Carries one motor of a quadcopter out from the hub. Datum: hub centre, u outward, v square to it.

- Motor axis at u 181.5; four M3 screws at 45° to u, on any circle from 16 to 19 mm; 6.5 mm shaft clip underneath. The motor is 35 mm across and needs shielding in a crash.
- Two plates clamp the root out to u 52.5, with M3 screws at (47.5, 0) and (30.8, 11.7). Their edges are arcs: R59 about (65.5, 65.5), R30.5 about (38.5, -38.5). The lower plate has an 8.5 x 32 mm slot with R2 corners, centred on the hub with its length along u = v; the root must leave it open.
- M3 board screws stand at (14.1, 0), (21.6, 0) and (11.3, -11.3). The part must draw out along u past them.
- Neighbours lie at 90° on both sides, with v reversed.
- Thrust 20 N upward; in flight the motor may rise 3 mm. The first lot serves on the bench beside live boards and won't fly.
- Nothing beyond u 225. 8,000 a year.

Bending governs. At the outer screw 20 N x 134 mm acts on 14.1 mm of net width. Routed from 5 mm phenolic laminate, the arm sees 46 MPa there, against about 120 MPa short-term strength. The sheet insulates, as the bench lot needs.

It misses the flight limit: the 13 mm shank lets the motor rise about 13 mm. Flying arms need carbon-epoxy of 55 GPa in the same outline, which gives 1.9 mm.

The root follows the plates' arcs and butts against its neighbours with 0.2 mm of play. A 3.4 mm fork and a side notch open toward the hub, so the arm slides out past the board screws. Being flat, the same piece turned over gives the reversed neighbour.

Radial slots take every motor circle from 16 to 19 mm, and a 7.5 mm hole clears the clip. The pointed tip, with a triangular window, ends 23 mm past the axis, 5.5 mm beyond the motor.

CAD program (CadQuery, mm):

```python
"""Arm. Lies along +x from the middle of the frame. Turned over, it is its own neighbour."""

from math import cos, radians, sin, sqrt, tan
import cadquery as cq

ARM_T = 5
M3_HOLE = 3.2
LEAD_IN = 0.3  # chamfer of the two root screw holes, on the top face only
INSIDE_R = 1.3  # smallest inside corner, a little over the radius of the 2 mm cutter
ARM_ANGLE = 45
BOLT_R = 47.5  # outer arm bolt, along the arm
CENTRE_POST = (13.5, 30)
STACK_LARGE = 30.5  # flight controller and video transmitter pattern 30.5 x 30.5, M3
SIDE_HOLE_X = 16
END_WAIST_R = 59  # curve between the two front or the two rear arms
SIDE_WAIST_R = 30.5  # curve between a front and a rear arm
SLOT_L = 32
BOTTOM_SLOT_W = 8.5
SLOT_R = 2
MOTOR_DIAGONAL = 363
MOTOR_R = MOTOR_DIAGONAL / 2
SHANK_HALF = 6.5
SHOULDER_HALF = 8  # the shank is wider on its outer side near the root
SHOULDER_FROM, SHOULDER_TO = 66, 84
SHOULDER_R = 100
SEAM = 0.2  # play between neighbouring roots
ROOT_CUT = 9  # along the arm: the roots leave the middle open
FORK_W, FORK_LEAD_IN = 3.4, 0.4  # the root is forked round the board screws, so an arm draws out with the boards in place
MOTOR_CIRCLES = (16, 19)  # motor bolt circles, 4 x M3
SHAFT_HOLE = 7.5
FLARE_FROM, FLARE_R = -17.5, 25  # from the motor axis
EAR_BACK, EAR_AT, EAR_HALF, EAR_R = -6.3, 7.3, 11.1, 4  # corners of the pad round the motor screws
PAD_WAIST_HALF, PAD_WAIST_R = 8.2, 7
TIP_AT, TIP_R = 24.7, 2  # sharp corner of the tip, and its rounding
WINDOW_FROM, WINDOW_TO, WINDOW_HALF = 10.8, 19.8, 5.3  # triangular window in the tip
C45 = cos(radians(ARM_ANGLE))
ARM_SCREWS = [(BOLT_R, 0), ((CENTRE_POST[1] + CENTRE_POST[0]) * C45, (CENTRE_POST[1] - CENTRE_POST[0]) * C45)]  # along, across
MOTOR_SLOT_R = sum(MOTOR_CIRCLES) / 4


def rounded(corners):
    """An open path round corners (x, y, radius)."""
    path = cq.Workplane("XY")
    points = [cq.Vector(x, y, 0) for x, y, _ in corners]
    for i, (p, (_, _, r)) in enumerate(zip(points, corners)):
        back = (points[i - 1] - p).normalized()
        ahead = (points[(i + 1) % len(points)] - p).normalized()
        half = back.getAngle(ahead) / 2
        start = p + back * (r / tan(half)) if r else p
        path = path.lineTo(start.x, start.y) if i else path.moveTo(start.x, start.y)
        if r:
            middle = p + (back + ahead).normalized() * (r / sin(half) - r)
            end = p + ahead * (r / tan(half))
            path = path.threePointArc((middle.x, middle.y), (end.x, end.y))
    return path


def waist(centre, r):
    """Middle and root end of a waist curve centred at (centre, centre)."""
    chord = sqrt(r**2 - (SEAM / 2) ** 2)
    middle = (centre - r * sin(radians(ARM_ANGLE / 2)), centre - r * cos(radians(ARM_ANGLE / 2)))
    return middle, (centre - (chord - SEAM / 2) * C45, centre - (chord + SEAM / 2) * C45)


pad = [(MOTOR_R + FLARE_FROM, SHANK_HALF, FLARE_R), (MOTOR_R + EAR_BACK, EAR_HALF, EAR_R),
       (MOTOR_R, PAD_WAIST_HALF, PAD_WAIST_R), (MOTOR_R + EAR_AT, EAR_HALF, EAR_R)]
butt = SEAM / 2 / C45
end_waist, side_waist = END_WAIST_R + SHANK_HALF, SIDE_WAIST_R + SHOULDER_HALF  # along the arm, where the waists run into its edges
end_middle, end_root = waist(end_waist, END_WAIST_R)
side_middle, side_root = waist(side_waist, SIDE_WAIST_R)

# the edges of the root follow the waists of the plates
arm = (
    rounded([(side_waist, -SHOULDER_HALF, 0),
             (SHOULDER_FROM, -SHOULDER_HALF, SHOULDER_R), (SHOULDER_TO, -SHANK_HALF, SHOULDER_R),
             *[(u, -v, r) for u, v, r in pad], (MOTOR_R + TIP_AT, 0, TIP_R), *reversed(pad),
             (end_waist, SHANK_HALF, 0)])
    .threePointArc(end_middle, end_root)
    .lineTo(ROOT_CUT, ROOT_CUT - butt)
    .lineTo(ROOT_CUT, butt - ROOT_CUT)
    .lineTo(side_root[0], -side_root[1])
    .threePointArc((side_middle[0], -side_middle[1]), (side_waist, -SHOULDER_HALF))
    .close()
    .extrude(ARM_T)
)

# the root leaves the centre slot free
centre_slot = (
    cq.Workplane("XY")
    .rect(BOTTOM_SLOT_W, SLOT_L)
    .extrude(ARM_T)
    .edges("|Z")
    .fillet(SLOT_R)
    .rotate((0, 0, 0), (0, 0, 1), -ARM_ANGLE)
)
arm = arm.cut(centre_slot)

# the fork for both board patterns and the notch at the side hole open toward the middle
for along, across in ((STACK_LARGE / 2 / C45, 0), (SIDE_HOLE_X * C45, -SIDE_HOLE_X * C45)):
    arm = arm.cut(cq.Workplane("XY", origin=(0, across, 0)).slot2D(2 * along + FORK_W, FORK_W).extrude(ARM_T))
arm = (
    arm.edges("|Z")
    .edges(cq.selectors.BoxSelector((ROOT_CUT - 0.1, -FORK_W / 2 - 0.1, 0), (ROOT_CUT + 0.1, FORK_W / 2 + 0.1, ARM_T)))
    .chamfer(FORK_LEAD_IN)
)

# motor seat and crash tip
motor = cq.Workplane("XY", origin=(MOTOR_R, 0, 0))
motor_slots = (
    motor.polarArray(MOTOR_SLOT_R, 45, 360, 4)
    .slot2D((MOTOR_CIRCLES[1] - MOTOR_CIRCLES[0]) / 2 + M3_HOLE, M3_HOLE)
    .extrude(ARM_T)
)
shaft_hole = cq.Workplane("XY", origin=(MOTOR_R, 0, 0)).circle(SHAFT_HOLE / 2).extrude(ARM_T)
window = (
    rounded([(WINDOW_FROM, -WINDOW_HALF, INSIDE_R), (WINDOW_TO, 0, INSIDE_R), (WINDOW_FROM, WINDOW_HALF, INSIDE_R)])
    .close()
    .extrude(ARM_T)
    .translate((MOTOR_R, 0, 0))
)
arm = arm.cut(motor_slots).cut(shaft_hole).cut(window)

# M3 clearance holes with a lead-in, down from the top face
result = (
    arm.faces(">Z")
    .workplane(origin=(0, 0, 0))
    .pushPoints(ARM_SCREWS)
    .cskHole(M3_HOLE, M3_HOLE + 2 * LEAD_IN, 90)
)
```
